This plate closes the top of a robot vacuum cleaner's blower, hangs it on rubber, and joins it to the dust bin.

Datum: floor under the wheel axle; x sideways, y rearward, z up.
- Fan housing: rim at z = 79, centred at y = 93, up to 57.2 in radius, outlet ending at y = 152 and leaning 15° forward going up. 2.9 mm screws at radius/angle 50/110°, 55/215°, 59.5/320°.
- Impeller neck: 34.4 across, top at z = 80.6.
- Four grommets for 6 mm holes in a 2 mm panel: (±46, 33), (±66, 127).
- Foam seal toward the bin: 84 × 21, port 74 × 10, centred at z = 89.5, its rear face at y = 3.3 and leaning 1.5° rearward going up.
- A hood, 2 thick, joins port and neck; its rear is round, R24 outside.
- Keep clear of posts: 7 across at (±51, 18), (±65, 88); 14 across at (±79, 26), (±76, 108).
- Suction 1.6 kPa. 30,000 a year.

The plate carries the blower's weight and must stay flat beside a spinning impeller, so it is moulded in glass-filled nylon, 2 mm thick to suit the grommets.

Its outline follows the posts. It is 115 mm wide over the housing, narrows to 82 mm between the front posts, and spreads to 146 mm for the rear grommets. That leaves about 4 mm or more to every post, so the blower can move on its rubber without knocking.

The inlet hole is 36 mm. The impeller's neck runs inside it with 0.8 mm all round and ends within the plate's thickness. This narrow ring limits the air that leaks back.

At the front a flange, about 4 mm thick at its foot and 2 mm at its top, stands up to carry the foam seal, with the 74 × 10 mm port through it. It leans with the bin, so the foam is squeezed evenly. One slide forms the port.

A low half-ring behind the inlet, 1 mm high, centres the hood for welding.

CAD program (FreeCAD, mm):

```python
"""Fan plate."""

import math
import FreeCAD as App
import Part
from FreeCAD import Vector

WALL = 3.0
THIN = 2.0
DRAFT = 1.0
SHUT_OFF = 4.0  # the lean of the flange's rear face, which the hood's mouth meets
CLEAR = 3.2
RISER_TOP = 60
SEAL_THICK = 4
SEAL_SQUEEZE = 1.4
FAN_Y = 93
PLATE_Z = 79
EYE_D = 32
OUTLET_Y = 152
OUTLET_SLOPE = 15
FAN_SCREWS = ((50, 110), (55, 215), (59.5, 320))  # radius and angle
FAN_MOUNTS = ((46, 33), (-46, 33), (66, 127), (-66, 127))
DUCT_Z, DUCT_PORT, DUCT_SEAL = 89.5, (74, 10), (84, 21)
BIN_Z = RISER_TOP + SEAL_THICK - SEAL_SQUEEZE
BIN_YS = (-97, 0)
BIN_DRAFT = 1.5


def sin(degrees):
    return math.sin(math.radians(degrees))


def cos(degrees):
    return math.cos(math.radians(degrees))


def tan(degrees):
    return math.tan(math.radians(degrees))


def prism(points, way):
    return Part.Face(Part.makePolygon(points + points[:1])).extrude(way)


def holes(spots, d, z0, z1):
    """Round holes, d across, from z0 to z1."""
    return [Part.makeCylinder(d / 2, z1 - z0, Vector(x, y, z0)) for x, y in spots]


def polar(r, angle, centre=(0, 0)):
    return centre[0] + r * cos(angle), centre[1] + r * sin(angle)


def bin_grow(z):
    return (z - BIN_Z) * tan(BIN_DRAFT)


def bin_back(z):
    """The y of the bin's rear face at height z."""
    return BIN_YS[1] + bin_grow(z)


def fan_screw_spots():
    return [polar(r, angle, (0, FAN_Y)) for r, angle in FAN_SCREWS]


HOOD_MOUTH_Y = bin_back(DUCT_Z) + (SEAL_THICK - SEAL_SQUEEZE) * cos(BIN_DRAFT) + WALL


def duct_face(z):
    """The y of the flange's front face at height z."""
    return bin_back(z) + (SEAL_THICK - SEAL_SQUEEZE) / cos(BIN_DRAFT)


def hood_mouth(z):
    """The y of the flange's rear face at height z."""
    return HOOD_MOUTH_Y - (z - DUCT_Z) * tan(SHUT_OFF)


def duct_port():
    width, height = DUCT_PORT
    depth = HOOD_MOUTH_Y + 1
    port = Part.makeBox(width, depth, height, Vector(-width / 2, 0, DUCT_Z - height / 2))
    corners = [e for e in port.Edges if abs(e.CenterOfMass.y - depth / 2) < 0.01]
    return port.makeFillet(2, corners)


def make_flange():
    z0, z1 = PLATE_Z, DUCT_Z + DUCT_SEAL[1] / 2 + 0.5
    foot = (DUCT_SEAL[0] + 1) / 2
    head = foot - (z1 - z0) * tan(DRAFT)
    front = prism([Vector(-foot, 0, z0), Vector(foot, 0, z0), Vector(head, 0, z1), Vector(-head, 0, z1)],
                  Vector(0, 10, 0))
    side = prism([Vector(-50, duct_face(z0), z0), Vector(-50, hood_mouth(z0), z0),
                  Vector(-50, hood_mouth(z1), z1), Vector(-50, duct_face(z1), z1)],
                 Vector(100, 0, 0))
    return front.common(side)


def make_fan_plate():
    top = PLATE_Z + THIN

    left = [(41, 5), (41, 24), (53, 26), (53, 44), (57.5, 52), (57.5, 116), (73, 119), (73, 136), (60, OUTLET_Y + 1)]
    outline = left + [(-x, y) for x, y in left[::-1]]
    piece = prism([Vector(x, y, PLATE_Z) for x, y in outline], Vector(0, 0, THIN))
    corners = [e for e in piece.Edges
               if abs(e.CenterOfMass.z - (PLATE_Z + THIN / 2)) < 0.01 and 20 < e.CenterOfMass.y < OUTLET_Y]
    piece = piece.makeFillet(3, corners)

    # the sloping edge at the outlet
    low, high = PLATE_Z - 1, top + 1
    outlet = prism([Vector(-80, OUTLET_Y - (low - PLATE_Z) * tan(OUTLET_SLOPE), low),
                    Vector(-80, OUTLET_Y + 10, low),
                    Vector(-80, OUTLET_Y + 10, high),
                    Vector(-80, OUTLET_Y - (high - PLATE_Z) * tan(OUTLET_SLOPE), high)],
                   Vector(160, 0, 0))
    piece = piece.cut(outlet)

    piece = piece.fuse(make_flange()).removeSplitter()
    piece = piece.cut(duct_port())

    # locates the hood
    spigot = Part.makeCylinder(EYE_D / 2 + 8 - THIN - 0.15, 1, Vector(0, FAN_Y, top), Vector(0, 0, 1), 180)
    piece = piece.fuse(spigot)

    piece = piece.cut(holes([(0, FAN_Y)], EYE_D + 4, PLATE_Z, top + 1)
                      + holes(fan_screw_spots(), CLEAR, PLATE_Z, top)
                      + holes(FAN_MOUNTS, 6, PLATE_Z, top))
    return piece.removeSplitter()


result = make_fan_plate()
Part.show(result)
```
